- Upper disc of a small suction impeller. It closes the blade channels and guides air into the eye.
- Datum: the plane of the blade tips, upward on the axis of turning.
- Impeller: glass-filled nylon, 50 mm in diameter, with seven blades 1.5 mm thick. They run from a radius of about 12 mm to 23.9 mm. The shroud is joined to them for good.
- The fixed fan cover has its underside at 3.0 mm and is 1.6 mm thick, with a 28.8 mm hole on the axis. Little air may leak back between hole and shroud, and nothing may touch.
- Speed: 20,000 rpm; it must run true without heavy balancing.
- Fine dust, warm air.
- 150,000 a year.

Spin load comes first: at 25 mm radius and 20,000 rpm the rim moves at 52 m/s, and density times speed squared, 1,360 × 52², is 3.7 MPa. Any stiff plastic carries that, so I take the impeller's own glass-filled nylon, which lets the two be welded.

The disc is 1.3 mm thick and 50 mm across, 1.7 mm clear of the cover. A rim 1 mm deep hangs down just outside the blades, at a radius of 23.95 mm, and centres the disc for welding.

A neck with a 25 mm eye rises to 4.1 mm, so it stands 1.1 mm inside the cover's hole with a gap of 0.6 mm all round. Air that leaks back has to pass this narrow ring. A small cone joins neck and disc. The whole part is a body of revolution, so it is balanced by its shape.

CAD program (CadQuery, mm):

```python
"""Impeller shroud. The plane of the blade tips, the brief's datum, lies at z = 41.4 (SHROUD_Z)."""

import cadquery as cq

FAN_COVER_Z = 44.4
IMPELLER_R = 25
EYE_D = 30

SHROUD_Z = 41.4

eye, r = EYE_D / 2 - 1.2, IMPELLER_R

result = (
    cq.Workplane("XZ")
    .polyline([
        (eye - 1.3, SHROUD_Z), (r - 1.05, SHROUD_Z), (r - 1.05, SHROUD_Z - 1), (r, SHROUD_Z - 1), (r, SHROUD_Z + 1.3), (eye + 0.6, SHROUD_Z + 1.3),
        (eye, SHROUD_Z + 2), (eye, FAN_COVER_Z + 1.1), (eye - 1.2, FAN_COVER_Z + 1.1),
    ])
    .close()
    .revolve(360, (0, 0, 0), (0, 1, 0))
)
```
